Design the middle skin of a battery-driven wheel module, IP43. It covers a 96 mm motor on an axle at z 75 and the drive electronics. Coordinates: y rearward from the module's front, z from the floor.

- Front: an iron frame with its face at y 60.7, 183 wide, underside z 19, then foam squeezed to 1.3 mm, up to y 62. A step on the frame, set in 3.3, reaches 2 mm further. M4 screws come from the front at x ±61, z 26.
- Top: a flat plate at z 165 on foam 1 mm thick when squeezed.
- Rear: a battery cover overlaps along an arc through y/z 103/12, 156/72 and 183/124; its M4 screws are at x ±67.5, z 140, y 183.
- Upper rear wall, outer face y 199: M12 sockets at x ±17 and ±36.5, z 155; three 3 mm lights at x 0 and ±5, z 160.5, under a clear film; M4 fixings at x ±59, z 160; an M4 thumb screw at x -52, z 149.5.

It slides on from the rear over finished wiring and the battery cradle, whose floor lies at z 28 to 31, 124 wide, from y 181 back. 1,500 a year.

Sliding on from the rear means a shell that is open in front, on top and behind, with only the upper rear wall left standing. The two lower screw bosses reach z 32 and would strike the cradle's floor, so the housing goes on 6 mm low and is lifted for the last 40 mm, when they are past it. I mould it in flame-retardant PC-ABS, since it surrounds a battery drive, with 3 mm walls. The main pull is along the axle, and slides form what that pull can't.

The top edge stops at z 164, so the foam under the plate is squeezed to 1 mm. At the curved seam a lip 2 mm thick runs 4 mm past the seam, 3.5 mm of it inside the cover, so water has no straight way in.

Screws that are undone in service need metal threads. The two upper bosses are 12 mm rods on the shoulders, and with the two lower ones and the thumb screw's boss they take heat-set M4 inserts in 5.6 mm bores. The rear wall's corners are notched to give the cover's screw ears room.

The part in build123d (millimetres):

```python
"""Housing."""

import functools
import math
from build123d import *

WHEEL_D = 150
AXLE_Z = WHEEL_D / 2
PLATE_Z = 165
PLATE_L = 198
PLATE_SIDE = [(64.5, 0), (77.5, 56), (67.5, 110)]
PLATE_REAR = 66.5
GASKET_GAP = 1
JOINT_Y, BROW_Y, END_Y = 62, 199, 280
FLANK_NOSE, FLANK_JOINT, FLANK_END = (90, AXLE_Z, 90), (91.5, 73.5, 97), (81.5, 64.5, 110)  # half width, its height, radius
FLANK_TUCK = (2.5, 8)  # behind the seam the flank draws in and down by so much more
BLEND_R = 30
SHOULDER_R = 10
END_R = 6
CHINE_R = 14  # the same at the frame as at the cover, so that the housing leaves its core
FLOOR_Z, FLOOR_DRAFT = 19, 1  # underside
SEAM = [(103, 12), (156, 72), (183, 124)]
COVER_ROWS = [(100, 19.6, 139.6, 400), (124, 20.2, 139.2, 400), (148, 21.8, 138.8, 400), (172, 22.4, 138.4, 400), (196, 22.8, 137.5, 330),
              (209, 23, 135.8, 210), (222, 23.2, 133.5, 152), (235, 23.4, 130.6, 126), (248, 23.6, 127.8, 113), (261, 23.8, 125.1, 105), (END_Y - END_R, 24, 122.4, 100)]  # y, floor, crown, radius of the roof
WALL = 3
LAP = 4
LAP_PLAY = 0.2
BROW_Z, BROW_R = 141, 6
EAR = (67.5, 140)
EAR_D = 12
EAR_FROM = 142
EAR_NOTCH = 13
BAND_Y, BAND_Z, BAND_DEEP = (63.5, 69), 134, 0.6
FOOT, FOOT_D, FOOT_WAIST = (61, 26), 11.5, 100  # lower screw bosses of the housing, where a key passes the tread
INSERT_BORE = (5.6, 9, 4.4)
SOCKETS, SOCKET_Z, LIGHTS, LIGHT_Z = (-36.5, -17, 17, 36.5), 155, (-5, 0, 5), 160.5  # in the rear wall
SPIGOT_H = 2
LEVER_ANGLE = 235
LEVER_R = 91
RELEASE_BOSS = 10
SPREADER_T = 10
BROW_SCREW = (59, PLATE_Z - SPREADER_T / 2)
SEAM_Y, REAR_Y = SEAM[2][0], JOINT_Y + SPIGOT_H
CLEARANCE = {3: 3.4, 4: 4.5, 5: 5.5, 8: 9}
UP = (Align.CENTER, Align.CENTER, Align.MIN)


def across(y):
    """The plane across the axle at y, with the product's x and z as its x and y."""
    return Plane.XZ.offset(-y)


def polar(r, angle, centre=(0, 0)):
    return centre[0] + r * math.cos(math.radians(angle)), centre[1] + r * math.sin(math.radians(angle))


def toward(a, b, length):
    k = length / math.dist(a, b)
    return a[0] + k * (b[0] - a[0]), a[1] + k * (b[1] - a[1])


def both_sides(*points):
    return [(side * x, y) for x, y in points for side in (1, -1)]


def broken(outline):
    """Radius and z of each corner of a turned outline, with its chamfers."""
    corners, points = [(p[0] / 2, p[1]) for p in outline], []
    for k, (corner, p) in enumerate(zip(corners, outline)):
        points += [toward(corner, corners[k - 1], p[2]), toward(corner, corners[(k + 1) % len(corners)], p[2])] if len(p) > 2 else [corner]
    return points


def half_section(outline):
    with BuildSketch(Plane.XZ) as sketch:
        Polygon(*broken(outline), align=None)
    return sketch.sketch


def plate_half(y):
    """Half the top plate's width at y."""
    x, kink = PLATE_SIDE[2]
    if y >= kink:
        return x + (PLATE_REAR - x) * (y - kink) / (PLATE_L - kink)
    bulge = Edge.make_three_point_arc(*PLATE_SIDE)
    return bulge.arc_center.X + math.sqrt(bulge.radius**2 - (y - bulge.arc_center.Y) ** 2)


def flank(y):
    """Centre and radius of the flank's arc at y."""
    a, b, k = (FLANK_NOSE, FLANK_JOINT, y / JOINT_Y) if y < JOINT_Y else (FLANK_JOINT, FLANK_END, (y - JOINT_Y) / (END_Y - JOINT_Y))
    x, z, r = (p + k * (q - p) for p, q in zip(a, b))
    tuck = (max(0, y - SEAM_Y) / (END_Y - SEAM_Y)) ** 2
    return (x - r - tuck * FLANK_TUCK[0], z - tuck * FLANK_TUCK[1]), r


def floor_at(y):
    return FLOOR_Z + abs(y - JOINT_Y) * math.tan(math.radians(FLOOR_DRAFT * (1.2 if y < JOINT_Y else 0.7)))


def body_section(y, floor, inset=0.0, cheek=None, top=PLATE_Z, roof=None):
    """The body's outline at y: a flat floor, round chines, arched flanks, and either upright cheeks under the plate or a crowned roof."""
    centre, r = flank(y)
    chine = (centre[0] + math.sqrt((r - CHINE_R) ** 2 - (floor + CHINE_R - centre[1]) ** 2), floor + CHINE_R)
    low, left = toward(centre, chine, r - inset), lambda p: (-p[0], p[1])
    side = [((chine[0], floor + inset), low, inset - CHINE_R)]
    if roof:
        crown, a, b = (0, roof[0] - roof[1]), r - SHOULDER_R, roof[1] - SHOULDER_R
        d = math.dist(crown, centre)
        shoulder = polar(b, math.degrees(math.atan2(centre[1] - crown[1], centre[0]) - math.acos((b * b + d * d - a * a) / (2 * b * d))), crown)
        high, eave = toward(centre, shoulder, r - inset), toward(crown, shoulder, roof[1] - inset)
        side += [(low, high, inset - r), (high, eave, inset - SHOULDER_R)]
        lid = (eave, left(eave), inset - roof[1])
    else:
        blend = (cheek + BLEND_R, centre[1] + math.sqrt((r + BLEND_R) ** 2 - (cheek + BLEND_R - centre[0]) ** 2))
        high, neck, corner = toward(centre, blend, r - inset), (cheek - inset, blend[1]), (cheek - inset, top)
        side += [(low, high, inset - r), (high, neck, BLEND_R + inset), (neck, corner, 0)]
        lid = (corner, left(corner), 0)
    with BuildLine() as outline:
        for a, b, radius in [*side, lid, *((left(b), left(a), radius) for a, b, radius in side[::-1]), (left(side[0][0]), side[0][0], 0)]:
            RadiusArc(a, b, radius) if radius else Line(a, b)
    return across(y) * Face(Wire(outline.edges()))


def rounding(section, radius, way):
    """Sections that round an end off: section(inset) moved along the axle through a quarter turn."""
    return [Pos(0, way * radius * math.sin(t), 0) * section(radius * (1 - math.cos(t))) for t in (k * math.pi / 10 for k in range(6))]


@functools.cache
def housing_skin(inset, top):
    kink = PLATE_SIDE[2][1]
    section = lambda y: body_section(y, floor_at(y), inset, plate_half(y), top)
    with BuildPart() as skin:
        loft([section(JOINT_Y + k * (kink - JOINT_Y) / 3) for k in range(4)])
        loft([section(y) for y in (kink, (kink + BROW_Y) / 2, BROW_Y + 2)])
    return skin.part


@functools.cache
def cover_skin(inset):
    y, floor, *roof = COVER_ROWS[-1]
    with BuildPart() as skin:
        loft([body_section(y, floor, inset, roof=roof) for y, floor, *roof in COVER_ROWS])
        loft(rounding(lambda more: body_section(y, floor, inset + more, roof=roof), END_R - inset, 1))
    return skin.part


@functools.cache
def before_seam(shift=0.0, brow=None, gap=0.0):
    """All that lies in front of the curved seam, moved back by shift and widened by gap; with brow, also the housing's overhang under the plate, drawn in by so much."""
    arc = Edge.make_three_point_arc(*SEAM)
    seam = [(y + shift, z) for y, z in (toward(tuple(arc.arc_center)[:2], point, arc.radius + gap) for point in SEAM)]
    with BuildPart() as zone:
        with BuildSketch(Plane.YZ) as side:
            with BuildLine():
                ThreePointArc(*seam)
                under = [] if brow is None else [(seam[2][0], BROW_Z + brow - 0.5), (BROW_Y - brow, BROW_Z + brow)]
                Polyline(seam[2], *under, ((under or seam)[-1][0], 2 * PLATE_Z), (0, 2 * PLATE_Z), (0, seam[0][1]), seam[0])
            make_face()
            if under:
                fillet(side.vertices().sort_by_distance((*under[1], 0))[0], BROW_R - brow)
        extrude(amount=WHEEL_D, both=True)
    return zone.part


def ear_rods(d, start, end):
    """The two round screw bosses on the shoulders, domed in front."""
    with BuildPart() as rods:
        with Locations([Location((x, start, z), (-90, 0, 0)) for x, z in both_sides(EAR)]):
            Cylinder(d / 2, end - start, align=UP)
        fillet(rods.edges().group_by(Axis.Y)[0], d / 2 - 1)
    return rods.part


def ear_notches(wall=0.0):
    """The brow's corners give way to the cover's ears; with wall, as they stand inside the housing."""
    with BuildPart() as notches:
        with BuildSketch(across(SEAM_Y - wall)):
            with Locations(both_sides(EAR)):
                Circle(EAR_NOTCH / 2 + wall)
        extrude(amount=SEAM_Y - wall - BROW_Y - 1, taper=-2)
    return notches.part


def release_point():
    """Where the thumb screw passes the rear wall, as x and z; it pushes a lever, LEVER_R from the axle."""
    return polar(LEVER_R, -LEVER_ANGLE, (0, AXLE_Z))


@functools.cache
def housing_solid():
    """The housing before it is hollowed."""
    with BuildPart() as solid:
        add(housing_skin(0, PLATE_Z - GASKET_GAP))
        add(before_seam(0, 0), mode=Mode.INTERSECT)
        add(ear_notches(), mode=Mode.SUBTRACT)
        add(cover_skin(WALL / 2 + LAP_PLAY) & before_seam(LAP) - before_seam(-1))
        add(ear_rods(EAR_D, EAR_FROM, SEAM_Y))
        for x, _ in both_sides((plate_half(BAND_Y[1]) - BAND_DEEP, 0)):
            with BuildSketch(Plane.YZ.offset(x)):
                Polygon((BAND_Y[0], BAND_Z - 2), (BAND_Y[1], BAND_Z), (BAND_Y[1], PLATE_Z), (BAND_Y[0], PLATE_Z), align=None)
            extrude(amount=WALL, dir=(x, 0, 0), mode=Mode.SUBTRACT)
    return solid.part


@functools.cache
def housing_room():
    """The hollow of the housing, open at the front, the top and the rear."""
    with BuildPart() as room:
        add(housing_skin(WALL, PLATE_Z))
        add(before_seam(-WALL, WALL), mode=Mode.INTERSECT)
        add(ear_notches(WALL), mode=Mode.SUBTRACT)
        with BuildSketch(across(BROW_Y - INSERT_BORE[1])):
            with Locations(release_point()):
                Circle(RELEASE_BOSS / 2)
                Rectangle(WALL + 1, RELEASE_BOSS, align=(Align.CENTER, Align.MAX))
        extrude(amount=-INSERT_BORE[1], taper=-1, mode=Mode.SUBTRACT)
        add(cover_skin(WALL + 0.7) & before_seam(LAP + 1))
        with BuildSketch(across(EAR_FROM)):
            with Locations(both_sides(EAR)):
                Circle(EAR_D / 2 - 0.7)
        extrude(amount=EAR_FROM - SEAM_Y, taper=-0.7, mode=Mode.SUBTRACT)
        with BuildSketch(across(REAR_Y)):
            with Locations(both_sides(FOOT)):
                Circle(FOOT_D / 2)
                Rectangle(FOOT_D, FOOT_D, align=(Align.CENTER, Align.MAX))
        extrude(amount=JOINT_Y - SEAM[1][0], taper=-0.7, mode=Mode.SUBTRACT)
    return room.part


def housing_holes():
    """Bores for the M4 inserts, and the openings in the rear wall."""
    with BuildPart() as holes:
        d, seat, waist = INSERT_BORE
        ear, foot = SEAM_Y - EAR_FROM - WALL - 1, FOOT_WAIST - REAR_Y
        for place, y, point, rest in ((forward, SEAM_Y, EAR, [(waist, ear), (0, ear)]), (rearward, REAR_Y, FOOT, [(waist, foot), (d + 0.3, 2 * foot), (0, 2 * foot)])):
            with Locations([place(x, y, z) for x, z in both_sides(point)]):
                add(revolve(half_section([(0, 0), (d, 0), (d, seat), *rest]), Axis.Z, mode=Mode.PRIVATE))
        with BuildSketch(across(BROW_Y)):
            with Locations([(x, SOCKET_Z) for x in SOCKETS]):
                Circle(6.1)
            with Locations([(x, LIGHT_Z) for x in LIGHTS]):
                Circle(1.6)
            with Locations(both_sides(BROW_SCREW)):
                Circle(CLEARANCE[4] / 2)
        extrude(amount=WALL)
        with Locations(forward(release_point()[0], BROW_Y, release_point()[1])):
            Cylinder(d / 2, seat, align=UP)
    return holes.part


def rearward(x, y, z):
    return Location((x, y, z), (-90, 0, 0))


def forward(x, y, z):
    return Location((x, y, z), (90, 0, 0))


with BuildPart() as housing:
    add(housing_solid())
    add(housing_room(), mode=Mode.SUBTRACT)
    add(housing_holes(), mode=Mode.SUBTRACT)

result = housing.part
```
